In a small robot's shoulder, a fork holds the servo housing that swings the arm sideways. This is the fork's undriven side: the housing turns in it on a plain pivot. Datum: the pivot axis.

- Pivot: a fixed steel sleeve, 4.76 mm in diameter and 4 mm long, between a nut and a 7.9 mm washer. The part must turn freely and never be clamped.
- Fork base: a 40 mm high plate, 2.8 to 3.2 mm thick, with its mid-plane 33 mm from the axis. Its end has a centred tab 32 mm wide and 2.7 mm high, with a 4-40 screw in the middle under a 7.1 mm washer.
- Load: up to 25 N at the pivot, in the part's plane and square to the line toward the base.
- Movement: 170° of swing, indoors, unlubricated.
- Quantity: 10 a year.

A flat plate does this job, laser-cut from 3 mm acrylic. On a 4 mm sleeve that leaves 1 mm of float in all, so the pivot's nut stops on steel and the plate stays free.

The pivot hole is 5 mm, 0.24 mm over the sleeve. At 25 N the bearing pressure is 25 / (4.76 x 3) = 1.8 MPa, low enough to run dry at gesture speeds.

A slot of 32.3 x 3.3 mm takes the base's tab, and its length keeps the cheek square. The screw passes through the same slot. The plate runs 4.85 mm past the slot, so the whole washer has a seat.

The outline tapers from 40 mm at the base to a round end of 17 mm radius at the pivot. The slot leaves only 7.7 mm of the 40 mm height. The bending stress there is about 25 x 33 / (3 x (40³ - 32.3³) / 240) = 2.2 MPa, so fit and washers set the size, not strength.

The model, in CadQuery:

```python
"""Yoke cheek."""

import math
import cadquery as cq

T, T_TOL = 3.0, 0.2  # acrylic sheet; each sheet is gauged, and only 2.8 to 3.2 is cut
SLOT_PLAY = T_TOL + 0.1
SLOT = T + SLOT_PLAY
PIVOT_HOLE = 5
CHEEK_R = 16.5
YOKE_H, YOKE_TAB, YOKE_L = 40, 32, 33  # YOKE_L: middle of the base to the roll axis


def polar(r, angle, centre=(0, 0)):
    return (centre[0] + r * math.cos(math.radians(angle)), centre[1] + r * math.sin(math.radians(angle)))


# The outline is a belt round two corner circles and the cheek's large circle.
corner_r = 5.5
corner = (YOKE_L + 1, YOKE_H / 2 - corner_r)
round_r = CHEEK_R + 0.5
centre = (0.5, 0)

# direction from each centre to its tangent point on the upper straight side
dx, dy = corner[0] - centre[0], corner[1] - centre[1]
tangent = 90 + math.degrees(math.atan2(dy, dx) - math.asin((round_r - corner_r) / math.hypot(dx, dy)))

corner_end = polar(corner_r, tangent, corner)
corner_mid = polar(corner_r, tangent / 2, corner)
round_start = polar(round_r, tangent, centre)

result = (
    cq.Workplane("XY")
    .moveTo(corner[0] + corner_r, -corner[1])
    .lineTo(corner[0] + corner_r, corner[1])
    .threePointArc(corner_mid, corner_end)
    .lineTo(*round_start)
    .threePointArc((centre[0] - round_r, 0), (round_start[0], -round_start[1]))
    .lineTo(corner_end[0], -corner_end[1])
    .threePointArc((corner_mid[0], -corner_mid[1]), (corner[0] + corner_r, -corner[1]))
    .close()
    .moveTo(YOKE_L, 0)
    .rect(SLOT, YOKE_TAB + SLOT_PLAY)
    .moveTo(0, 0)
    .circle(PIVOT_HOLE / 2)  # the cheek turns on a pivot's sleeve
    .extrude(T)
)
```
